A drone's flight controller holds motion sensors that must be kept from the airframe's vibration. It rides on rubber mounts, and this part joins it to them.

Requirements, from the controller's centre:
- Four rubber mounts, 10 mm across and 10 mm tall, with M3 threads in their tops at (±27, ±25) mm.
- The controller is 64 × 40 mm and weighs 70 g. It has two M3 threads in its underside at (±24, 0).
- The mounts' screws must be reachable with the controller in place.
- Only the mounts' height is free underneath.
- It must be stiff enough not to add a spring of its own.
- 150 a year, inside a closed hull.

A flat plate is enough: the controller screws on from below and the plate screws down on the mounts from above. I laser-cut it from 2 mm 7075 sheet and anodise it. With 70 g spread over spans of about 50 mm, that thickness carries the controller with very little bending.

The plate measures 84 × 62 mm with 6 mm corners. The mounts' holes lie at y = ±25 and the controller's edge at ±20, so an M3 head 5.7 mm across clears the case by 2 mm and can be turned with the controller on. The two controller screws have their heads in the 10 mm gap underneath.

A 30 mm square window in the middle takes out 5 g and still leaves over 7 mm of metal to the controller's holes. All six holes are 3.4 mm, so small errors of the rubber mounts don't matter.

The model, in build123d:

```python
"""Controller tray."""

from build123d import *

WINDOW_R = 6
FC_TRAY = (84, 62, 2)
DAMPERS, FC_SCREWS = [(x, y) for x in (-27, 27) for y in (-25, 25)], [(-24, 0), (24, 0)]
CLEAR = {3: 3.4, 4: 4.5, 5: 5.5}  # clearance holes

with BuildPart() as tray:
    with BuildSketch():
        RectangleRounded(*FC_TRAY[:2], WINDOW_R)
        RectangleRounded(30, 30, WINDOW_R, mode=Mode.SUBTRACT)
        with Locations(*DAMPERS, *FC_SCREWS):
            Circle(CLEAR[3] / 2, mode=Mode.SUBTRACT)
    extrude(amount=FC_TRAY[2])

result = tray.part
```
